Children push things into sockets, so an outlet's slots must open only when two blades enter together. Two identical sliders, one turned by half a turn, share a pocket behind each pair of slots: 21.4 along X, 11.0 along Y and 4.6 high, in mm from the socket's centre and the pocket's floor. The slots in the cover above and the floor below lie at X ±6.35 and are 2.1 wide and up to 8.8 long; blades are 1.5 x 6.35, but the neutral blade of a polarised two-blade plug is 7.9 wide. A 4.0 spring on the centreline, 8.2 long at rest, pushes the pair apart with 0.7 N, rising to 2.5 N when both have moved. One outlet uses four, which makes 8,000,000 a year.

Each slider gets two jobs: a ramp under one slot and a blocker under the other. A blade on the ramp drives its own slider aside, then meets the other slider's blocker, which only the second blade can remove.

The ramp rises from 1.8 to 4.4 mm above the floor at about 42°. A stroke of 2.8 mm takes its edge just clear of the slot. The blocker is 1.1 mm thick and overlaps the floor slot by 0.45 and 0.5 mm, so a probe presses it onto the floor on both sides. Under the ramp a hollow 1.3 mm high leaves room for the other blocker.

A bar 18.6 mm long joins the two and runs along the pocket's wall, which keeps the slider from jamming askew. The bar's ends meet the pocket's ends and set the stroke. The face behind the ramp, at X -4.1, takes the spring.

I mould it in flame-retardant nylon, which slides well without grease, with a straight pull.

The model, in CadQuery:

```python
"""Shutter slider. A ramp under one slot, and a blocker under the other slider's ramp.

Z counts from the back of the outlet's housing; the floor of the tray's pocket lies at TRAY_Z.
"""

import cadquery as cq

DRAFT = 0.5
CEILING_Z = 36.5
SLOT_X = 6.35
SLOT_W = 2.1
TRAY_Z, TRAY_X, TRAY_Y = 31.9, 10.7, 5.5  # floor and half sizes inside
SLIDER_BACK, RAMP_X, BLOCKER_X, BLOCKER_T, SHUTTER_STROKE = 4.1, 8.1, 4.85, 1.1, 2.8


def block(xs, ys, z0, z1, draft=0):
    """A block from z0 to z1, narrowing upwards by draft."""
    center = ((xs[0] + xs[1]) / 2, (ys[0] + ys[1]) / 2, z0)
    return (
        cq.Workplane("XY", origin=center)
        .rect(xs[1] - xs[0], ys[1] - ys[0])
        .extrude(z1 - z0, taper=draft)
    )


top, end, side = CEILING_Z - 0.2, TRAY_X - SHUTTER_STROKE, TRAY_Y - 0.15

ramp = (
    cq.Workplane("XZ", origin=(0, side, 0))
    .polyline([(-RAMP_X, TRAY_Z + 1.8), (SLOT_W / 2 + 0.1 - SLOT_X, top), (-RAMP_X, top)])
    .close()
    .extrude(side + 5)
)

slider = (
    block((-RAMP_X, -SLIDER_BACK), (-4.1, side), TRAY_Z, top, draft=DRAFT)
    .cut(ramp)
    .cut(block((-RAMP_X, 0.15 - BLOCKER_X), (-5, side), TRAY_Z, TRAY_Z + BLOCKER_T + 0.2))
    .union(block((-TRAY_X, end), (side - 1.05, side), TRAY_Z, top, draft=DRAFT))
    .union(block((BLOCKER_X, end), (-4.1, side - 0.5), TRAY_Z, TRAY_Z + BLOCKER_T, draft=DRAFT))  # lies on both edges of the tray's slot
)

result = slider
```
